- Sets the height and tilt of a rotary head on its column, so that two heads share one axis. One goes under each of the head's two feet.
- Datum: the dowel in the middle of a foot.
- The foot's underside reaches from 148 to one side to 160 to the other, and from 41 inward (43 near its ends) to 21 outward.
- M16 screws stand 125 to each side of the dowel, which is 10 across.
- The two feet's dowels are 296 apart; the axis is 305 above the feet.
- It is squeezed by the screws and sees no sliding.
- Nominal gap 1 mm; the fitter picks the final thickness. 80 a year.

The fitter needs a flat piece that fills the foot and comes in whatever thickness the measurement asks for. Laser-cut S235 sheet does the most of that: the outline stays the same and only the sheet changes. The nominal sheet is 1 mm. Near that, sheet is stocked only in steps of about 0.2 mm, so the fitter makes up a 0.8 or 1 mm sheet with leaves of 0.05 and 0.1 mm steel shim stock, cut to the same outline.

A difference of 0.1 mm between the two feet moves the axis sideways by 0.1 × 305 / 296 = 0.10 mm, so thin steps are enough to line up the heads.

It measures 290 × 60 mm with corners of 10 mm radius and stays at least 2 mm inside the foot's ends and outer edge. On the inner side it ends flush with the foot, so nothing sticks out. All three holes are 16.5 mm. They pass the M16 screws closely, and the dowel goes through with plenty of room, so it alone locates the head.

The part in build123d (millimetres):

```python
"""Head shim. Its thickness is chosen when the two heads are lined up.
The origin is midway between the dowels of the head's two feet, on the shim's underside; this foot's dowel is at y = 148, and +y points outward"""

from collections import namedtuple
from build123d import *

X, Y, Z, O = Vector(1, 0, 0), Vector(0, 1, 0), Vector(0, 0, 1), Vector(0, 0, 0)
V = Vector
CUT = Mode.SUBTRACT
SHIM_T = 1


def seat(at=O, way=Z):
    """A place at a point, with its z along a way."""
    return Plane(V(at), x_dir=Y if abs(way.X) > 0.5 else X, z_dir=way).location


def grid(xs, ys, zs):
    each = lambda v: v if isinstance(v, (tuple, list, range)) else (v,)
    return [V(x, y, z) for x in each(xs) for y in each(ys) for z in each(zs)]


def pair(half, middle=0):
    return (middle - half, middle + half)


Hole = namedtuple("Hole", "kind at way d depth through pitch")
HOLE_TABLE = []  # the holes of the pieces built so far, as on a drawing's hole table


def sink(kind, points, way, d, depth, through, profile, pitch=0):
    """Cuts a hole of that profile at each point; way points out of the face."""
    section = Face(Wire.make_polygon([(r, 0, z) for r, z in profile]))
    tool = Solid.revolve(section, 360, Axis.Z)
    add([tool.moved(seat(p, way)) for p in points], mode=CUT)
    HOLE_TABLE.extend(Hole(kind, V(p), way, d, depth, through, pitch) for p in points)


def drilled(points, way, d, depth):
    sink("drill", points, way, d, depth, True, [(0, 0), (d / 2, 0), (d / 2, -depth), (0, -depth)])


def prism(corners, plane, z0, z1, r=0, mode=Mode.ADD):
    with BuildSketch(plane.offset(z0)) as outline:
        Polygon(*corners, align=None)
        if r:
            fillet(outline.vertices(), r)
    extrude(outline.sketch, z1 - z0, dir=plane.z_dir, mode=mode)


def block(xs, ys, zs, r=0, plane=Plane.XY, mode=Mode.ADD):
    prism([(xs[0], ys[0]), (xs[1], ys[0]), (xs[1], ys[1]), (xs[0], ys[1])], plane, *zs, r, mode)


HEAD_BOLTS = grid(pair(125), pair(148), 0)
FOOT_DOWELS = grid(0, pair(148), 0)

with BuildPart() as p:
    block(pair(145), (107, 167), (0, SHIM_T), 10)
    drilled([h for h in HEAD_BOLTS + FOOT_DOWELS if h.Y > 0], -Z, 16.5, SHIM_T)

result = p.part
```
